A fuel cell module of about 5.4 kg hangs under a drone's beam on four of these, between a plate at the top and a sheet-metal tray at the bottom.

- Distance to bridge: 201.4 mm, from the plate's underside to the upper of two sheets at the tray.
- Top: an M5 × 16 screw comes down through the 5 mm plate. Bottom: an M5 × 12 screw comes up through 1.6 mm of sheet.
- The axis stands 132 mm from the module's middle. The stack's guard reaches to 123 mm, and the tray's wall begins at 142.4 mm.
- Loads: the module's weight, and the same force sideways; sway under 1 mm.
- The bottom screw is undone at each fuel cell change.
- 640 a year, as light as is practical.

Sideways load sets the size, since the weight alone is only 13 N on each post. The plate holds the upper end, but the tray's 1.6 mm of sheet is too thin to count on as a clamp, so the same 13 N across the post gives up to 13 N × 201 mm = 2.6 N m at the top. On 10 mm bar with an M5 hole that is only about 28 MPa, but with 1.05 mm of sway, just past the limit. So the post is 12 mm bar, which by itself sways 0.5 mm.

The plate gives as well. Past its bolts it is three strips, 40 mm wide in all and 62 mm long, and two posts put 5.2 N m into them: 5200 N mm × 62 mm / (69 000 MPa × 417 mm⁴) = 0.011 rad, or about 2 mm at the tray. The beam backs the plate at one end only, so the module still sways more than 1 mm on 12 mm posts. The plate must be made stiffer too, and the sway measured on a hung module before the posts are ordered.

Twelve millimetres leaves 3.5 mm of metal round the thread and 3 mm to the stack's guard, and each post weighs about 60 g. Ten would leave 2.5 mm and 4 mm, at about 40 g.

Both ends are tapped M5, 12 mm deep. The upper screw reaches 11 mm in and the lower 10.4 mm, so neither bottoms. The threads are alike, so only the flats tell top from bottom. It is 6061-T6 bar, faced to length, chamfered and tapped, a short job on a lathe, and then the flats are milled.

A plain round post can't be held while the lower screw is undone, so it could turn with that screw and loosen the upper one, which carries the module. The post therefore has two flats for a 10 mm spanner, 10 mm long and starting 20 mm from one end. That end goes up, where a spanner reaches it above the tray's rim. Before the screws are tightened, the post is turned so that its flats face across the beam and the spanner goes on from the module's end. A flat that faced the guard would have only 4 mm before it, too little for the spanner's jaw.

The model, in CadQuery:

```python
"""Hanger post: origin at mid-length, z along its axis. TRAY_BOTTOM counts from the plate's top face."""

import cadquery as cq

POST_THREAD = 12
LEAD_IN = 0.5
HANGER_T = 5
POST_D = 12
FLATS, FLATS_L, FLATS_DROP = 10, 10, 20  # for a 10 mm spanner; the drop is from the upper end
SKIN_T, PLENUM_T = 0.6, 1
TRAY_BOTTOM = -208
TRAY_FLOOR = TRAY_BOTTOM + SKIN_T
POST_L = -HANGER_T - TRAY_FLOOR - PLENUM_T
PITCH = {3: 0.5, 4: 0.7, 5: 0.8, 6: 1, 10: 1.5}
SIGNS = (-1, 1)


def drilled_depth(d, thread):
    return thread + 3 * PITCH[d]


def blind_thread(body, face, d, thread):
    """Cuts a blind tapped hole into the middle of an end face."""
    return body.faces(face).workplane(origin=(0, 0, 0)).cboreHole(d - PITCH[d], d, thread, drilled_depth(d, thread))


d = POST_D
length = POST_L

part = cq.Workplane("XY").circle(d / 2).extrude(length / 2, both=True).edges("%CIRCLE").chamfer(LEAD_IN)
for end in ("<Z", ">Z"):
    part = blind_thread(part, end, 5, POST_THREAD)

flats = (
    cq.Workplane("XY", origin=(0, 0, length / 2 - FLATS_DROP - FLATS_L / 2))
    .pushPoints([(0, s * (FLATS + d) / 2) for s in SIGNS])  # the spanner goes on along x, the beam's way
    .box(d, d, FLATS_L)
)

result = part.cut(flats)
```
